Totes on a robot's open deck must not slide off when it brakes. The deck is 840 x 900 mm, its ends flat for 250 mm, then bowed at R620 through 25 degrees, with R45 corners; a 248 mm wide mast fills the middle of the front edge. Twenty small steel posts, 25 mm long and 8 mm thick, stand 12 mm inside the edge with their tops 17 mm above the deck, and this part joins them into a low barrier. The widest clear gap between posts is about 190 mm, on the rear bows. A 100 kg load stopping at 2.16 m/s² pushes with 216 N. One per robot, 200 a year.

A single 8 mm steel rod follows the deck's edge and lies on the posts, as wide as they are thick. Its top is 25 mm above the deck, enough to catch a tote's foot and low enough to lift goods over.

If the whole 216 N lands in the middle of the widest gap, with the rod held at both posts, the moment is 216 × 190 / 8 = 5.1 N·m. On 50 mm³ that is about 100 MPa, under half the yield of S235.

The rod is bent in one plane: R608 on the bows and R33 at the corners, both to its centreline. It starts and ends beside the mast with a 1 mm gap, so there is no closing joint. Its developed length is 2.88 m, which comes out of one 3 m bar. Plain steel welds directly to the posts.

The part in build123d (millimetres):

```python
"""Rail. The origin is over the middle of the deck, at the height of the rod's centreline, 21 mm above the deck's top; the front is at -y."""

import math
from build123d import *

BASE_W, BASE_L = 840, 900
NOSE = 125  # half of the flat middle of each end
BOW_R, BOW_A, CORNER_R = 620, 25, 45
RAIL_D = 8
RAIL_INSET = 12


def sin(a):
    return math.sin(math.radians(a))


def cos(a):
    return math.cos(math.radians(a))


LINK = (BASE_W / 2 - CORNER_R - NOSE - (BOW_R - CORNER_R) * sin(BOW_A)) / cos(BOW_A)  # the short flat between bow and corner
SIDE = BASE_L / 2 - BOW_R + (BOW_R - CORNER_R) * cos(BOW_A) - LINK * sin(BOW_A)  # half of the straight side
BOW, CORNER = (BOW_A, BOW_R), (90 - BOW_A, CORNER_R)
END = [CORNER, LINK, BOW, 2 * NOSE, BOW, LINK, CORNER]


def course(start, heading, moves, left=0):
    """A line that is fed and bent: a number goes straight on, (angle, radius) turns to the left. It is drawn so far to the left."""
    def way(angle):
        return Vector(cos(angle), sin(angle))

    at = Vector(*start) + way(heading + 90) * left
    with BuildLine() as line:
        for move in moves:
            if isinstance(move, tuple):
                angle, radius = move[0], math.copysign(move[1], move[0]) - left
                centre = at + way(heading + 90) * radius
                to = centre + way(heading - 90 + angle) * radius
                ThreePointArc(at, centre + way(heading - 90 + angle / 2) * radius, to)
                heading += angle
            else:
                to = at + way(heading) * move
                Line(at, to)
            at = to
    return line.edges(), Vector(*start) + way(heading + 90 - sum(m[0] for m in moves if isinstance(m, tuple))) * left, at


RAIL = [BOW, LINK, CORNER, 2 * SIDE, *END, 2 * SIDE, CORNER, LINK, BOW]

edges, start, _ = course((NOSE, -BASE_L / 2), 0, RAIL, RAIL_INSET)
with BuildPart() as rail:
    with BuildSketch(Plane(start, z_dir=(1, 0, 0))):
        Circle(RAIL_D / 2)
    sweep(path=Wire(edges))

result = rail.part
```
